Technicians look into a spacecraft's equipment drum with a borescope through a 25 mm hole in its flat aluminium radiator panel, and that hole must be closed for flight by a lid that comes off with a hand tool. Measured from the hole's centre, the panel has four M4 threads on an 84 mm circle, at 45° to its edges; the lid sees vacuum, sunlight and 5 g at launch but no pressure, and one is needed a year.

Nothing presses on this lid, so it only has to lie flat and stay on. A plain disc, cut by laser from 5052-H32 sheet, needs no tooling, and only paint afterwards.

- It is 100 across, which leaves 8 from each screw's centre to the edge, twice the screw's diameter.
- The four holes are 4.5, so the lid drops on without fitting.
- At 3.04 thick it weighs 64 g. At 5 g that is 3 N shared by four screws, so strength does not set the thickness.

The aluminium matches the panel's growth in sunlight.

CAD program (FreeCAD, mm):

```python
"""Inspection cover."""

import math
import FreeCAD as App
import Part
from FreeCAD import Vector

CLEAR = {3: 3.4, 4: 4.5, 5: 5.5, 6: 6.6, 8: 9, 10: 11, 12: 13.5}
HATCH_D, HATCH_T = 100, 3.04


def circle(radius, count, z=0, start=0):
    angles = [math.radians(start + 360 * k / count) for k in range(count)]
    return [Vector(radius * math.cos(a), radius * math.sin(a), z) for a in angles]


def bore(shape, spots, diameter, depth, above=1):
    """Plain holes into the face that each spot stands on."""
    rods = [
        Part.makeCylinder(diameter / 2, depth + above, spot - Vector(0, 0, depth))
        for spot in spots
    ]
    return shape.cut(rods)


HATCH_FEET = circle(HATCH_D / 2 - 8, 4, z=HATCH_T, start=45)


def make_inspection_cover():
    cover = Part.makeCylinder(HATCH_D / 2, HATCH_T)
    return bore(cover, HATCH_FEET, CLEAR[4], HATCH_T)


result = make_inspection_cover()
Part.show(result)
```
